In a small drone's nose, an upright video module gives off 1 W and has no heat sink. The main circuit board next to it has ground planes that can take the heat. Design the path between them.

- The module's back is flat, bare and 24 mm wide. It rises 8.4 mm above the board's top face.
- The board lies square to it and starts 0.2 mm behind the module's back.
- A pin socket stands on the board, 3.0 mm behind the module's back.
- Foam in front of the module presses it backward, against this part.
- The part must stay on the board when the module is taken out.
- The path should add no more than 5 °C.
- 3,000 are needed a year.

A simple angle does the job: one leg against the module, one foot on the board. It is copper, which solders to the ground plane and conducts well even as thin strip.

The upright leg is 16 mm wide, 7.6 mm high and 0.3 mm thick. Heat enters over its whole height, so it travels about 4 mm on average: 1 W x 0.004 / (390 x 4.8e-6) = 2 °C. Between module and leg, 0.1 mm of thermal paste at 1 W/mK on the leg's flat 16 x 7 mm adds 1 W x 0.0001 / (1 x 112e-6) = 0.9 °C. Together that is about 3 °C, inside the limit, and thicker strip would gain little. The foot is 2.6 mm deep, which leaves 0.4 mm to the pin socket.

The foam's pressure keeps the module on the leg, with thermal paste between, so the module can be lifted out while the angle stays. The blank is laser cut from strip, bent once with a 0.3 mm inner radius, and tinned for soldering. It needs no press tool.

CAD program (CadQuery, mm):

```python
"""Heat bridge."""

import cadquery as cq

BRIDGE_W, BRIDGE_H, BRIDGE_FOOT, BRIDGE_T = 16, 7.6, 2.6, 0.3  # leads the module's 1 W into the board's ground planes, which keeps it at 60 C

# A copper angle: its foot is soldered on the board's ground, and the foam in front of the video module presses the module against the upright leg, with paste between
t = BRIDGE_T
bridge = (
    cq.Workplane("YZ")
    .polyline([(0, 0), (BRIDGE_FOOT, 0), (BRIDGE_FOOT, t), (t, t), (t, BRIDGE_H), (0, BRIDGE_H)])
    .close()
    .extrude(BRIDGE_W / 2, both=True)
)
for corner, radius in (((0, 0, 0), 2 * t), ((0, t, t), t)):
    bridge = bridge.edges("|X").edges(cq.selectors.NearestToPointSelector(corner)).fillet(radius)

result = bridge
```
